Stays on a robot arm's tool face, so that a hand can be taken off from the side.

- Datum: tool face, z outward.
- Tool face to ISO 9409-1-50-4-M6: recess 31.5 × 5, four M6 threads on a 50 circle at 45°, hole for a 6 mm dowel on the same circle at 0°.
- The hand ends in a sleeve, 80 outside and 64 inside, whose edge lies at z = 5. Four radial M3 screws pass it at 15, 105, 195 and 285°, z = 11, and reach in to radius 24.
- A 3 mm pin at radius 35.5, 180°, must set the hand's angle.
- The hand's wires hang down to z = 17.
- Load: 49 N, 100 from the face.
- Yearly: 200.

The flange must centre on the tool face and centre the hand in turn, so I turn both diameters on one piece of 6061. A spigot of 31.45, 4 long, enters the recess. A boss of 63.95 guides the sleeve up to z = 15, which stays under the wires. The rim between them is 80 across and 5 thick, flush with the sleeve.

The M6 heads sink into counterbores with 4.8 mm of metal beneath, so nothing stands above the boss. The radial M3 threads are 9 deep and pass between the counterbores. Both pins are pressed in.

The load tilts the hand with 49 × 0.1 = 4.9 N m. Taken over the 40 mm to the rim's edge, that pulls 123 N on the radial screws, which is little even for one M3. A well of 36 in the boss saves weight where nothing bears.

The part in OpenSCAD (millimetres):

```openscad
// Hand flange.

$fn = 192;

PITCH_M3 = 0.5;  // ISO 261 coarse
CLEAR_M6 = 6.6;  // ISO 273
LEAD_IN = 0.4;  // on the well's edge
PILOT_PLAY = 0.05;  // off a spigot's diameter
PRESS = 0.03;
KEY_D = 3;
TOOL_RECESS = 31.5;
TOOL_PCD = 50;
TOOL_THREAD = 9;
ADAPTER_D = 80;
ADAPTER_BORE = 64;
ADAPTER_SEAM = 5;
// the flange that stays on the tool face
HAND_BOSS = 15;
HAND_BOLT_SEAT = 4.8;
HAND_WELL = 36;
HAND_KEY = [-35.5, 0];
ADAPTER_SCREWS = [15:90:285];  // degrees; they free the whole hand
ADAPTER_SCREW_Z = 11;

spigot = TOOL_RECESS - PILOT_PLAY;
boss = ADAPTER_BORE - PILOT_PLAY;
eps = 0.01;

function drill_depth(pitch, thread) = thread + 1.6 * pitch;

// Places children on a drum of radius r, with their z facing outward.
module radial(r, angle, z)
    rotate([0, 0, angle]) translate([r, 0, z]) rotate([0, 90, 0]) children();

// A hole down from z = 0.
module hole(d, depth)
    translate([0, 0, -depth]) cylinder(d = d, h = depth + eps);

// Blind thread, with the tap drill's run-on.
module tapped(size, pitch, depth) {
    hole(size, depth);
    hole(size - pitch, drill_depth(pitch, depth));
}

module body()
    rotate_extrude()
        polygon([
            [0, -4],
            [spigot / 2 - 0.6, -4], [spigot / 2, -4 + 0.6],
            [spigot / 2, 0],
            [ADAPTER_D / 2 - 1, 0], [ADAPTER_D / 2, 1],
            [ADAPTER_D / 2, ADAPTER_SEAM],
            [boss / 2, ADAPTER_SEAM],
            [boss / 2, HAND_BOSS - 0.6], [boss / 2 - 0.6, HAND_BOSS],
            [HAND_WELL / 2 + LEAD_IN, HAND_BOSS], [HAND_WELL / 2, HAND_BOSS - LEAD_IN],
            [HAND_WELL / 2, ADAPTER_SEAM],
            [0, ADAPTER_SEAM]
        ]);

difference() {
    body();

    // ISO 9409-1-50-4-M6
    for (angle = [45:90:315])
        rotate([0, 0, angle]) translate([TOOL_PCD / 2, 0, HAND_BOSS]) {
            hole(CLEAR_M6, HAND_BOSS + eps);
            hole(11, HAND_BOSS - HAND_BOLT_SEAT);
        }
    translate([TOOL_PCD / 2, 0, HAND_BOSS]) hole(6 - PRESS, HAND_BOSS + eps);

    translate([HAND_KEY[0], HAND_KEY[1], ADAPTER_SEAM]) hole(KEY_D - PRESS, ADAPTER_SEAM + eps);

    for (angle = ADAPTER_SCREWS)
        radial(boss / 2, angle, ADAPTER_SCREW_Z) tapped(3, PITCH_M3, TOOL_THREAD);
}
```
